Background: inside each side of a switchgear cabinet, two shelves tie the corner posts together and carry equipment. One piece must serve both sides, where front and back change ends.

Datum: the cabinet's side face, mid-depth, at the shelf's top.

1. Posts: 584 mm apart. Each offers a flat end face from 0 to 40 mm inward.
2. Keep the first 24 mm inward free for the side panel and its rebate.
3. Terminal block: four M6 screws, 222 × 44 mm, centred 68 mm inward.
4. Earth bar: M10 bolts at 62 and 92 mm inward, 135 mm to one side.
5. Switchgear plate: its flange stands upright 112 mm inward, over a 2 mm washer. One M8 bolt, 159 mm to one side and 21 mm down, brings 150 N. The plate needs a few millimetres of adjustment front to back.
6. In the cabinet's right side only, where the plate's bolt is to the left: up to two cable saddles with M4 screws on the inner side, 100 mm to the left and 170 mm to the right as seen from outside the cabinet, 21 mm down.

Needed: 1200 a year.

An upside-down channel gives a flat top for the terminals and an upright face for the plate. I fold it from 3 mm DC01, thick enough to tap M6 and M4 directly, and weld it in before the frame is coated.

It runs from 24 to 110 mm inward, with legs 35 mm deep. Bending is small: 150 N at 133 mm from one end gives 15 N m, under 15 MPa. The twist matters more. Only the outer 16 mm of the top meets the posts, and the plate hangs 80 mm inward of the middle of that joint, so the ends share about 12 N m. The outer leg is welded over its full height to take it.

The M8 holes are slots of 15 × 9 mm, lying along the shelf for the adjustment. Slots and earth holes are repeated on both sides of the middle, so the piece has no hand.

The part in CadQuery (millimetres):

```python
"""Shelf."""

import cadquery as cq

FRAME_T = 2
PLATE_T = 3
DEPTH = 720
POST_W = 68
REBATE = 22
SIDE_OPENING = DEPTH - 2 * POST_W
SHELF_IN = 110
SHELF_LEG = 35
BLOCK_IN = 68
TERMINAL_SCREWS = (222, 44)
EARTH_Y, EARTH_BOLT_INS = 135, (62, 92)  # the cable's bolt, and the bar's own
GEAR_SLOT = 15
GEAR_BOLT_Y = 159
GEAR_BOLT_DOWN = 21
SHELF_TIE_YS = (-100, 170)
CLEAR = {3: 3.4, 4: 4.5, 5: 5.5, 6: 6.6, 8: 9, 10: 11, 12: 13.5}
BOTH = (-1, 1)


def block(y0, y1, top, radius):
    """A length along x from y0 to y1, with its two top edges rounded."""
    return (
        cq.Workplane("XY", origin=(0, y0, -SHELF_LEG))
        .box(SIDE_OPENING, y1 - y0, SHELF_LEG + top, centered=(True, False, False))
        .edges("|X and >Z")
        .fillet(radius)
    )


# Carries the switchgear plate, a terminal block and the earth bar
outer = REBATE + FRAME_T
shelf = block(outer, SHELF_IN, 0, 2 * PLATE_T).cut(
    block(outer + PLATE_T, SHELF_IN - PLATE_T, -PLATE_T, PLATE_T)
)
shelf = (
    shelf.faces(">Z")
    .workplane(origin=(0, BLOCK_IN, 0))
    .rarray(*TERMINAL_SCREWS, 2, 2)
    .hole(6)
    .faces(">Z")
    .workplane(origin=(0, 0, 0))
    .pushPoints([(side * EARTH_Y, y) for side in BOTH for y in EARTH_BOLT_INS])
    .hole(CLEAR[10])
)
gear_holes = (
    cq.Workplane("XZ", origin=(0, SHELF_IN, -GEAR_BOLT_DOWN))
    .pushPoints([(side * GEAR_BOLT_Y, 0) for side in BOTH])
    .slot2D(GEAR_SLOT, CLEAR[8])
    .pushPoints([(x, 0) for x in SHELF_TIE_YS])
    .circle(4 / 2)
    .extrude(PLATE_T)
)

result = shelf.cut(gear_holes)
```
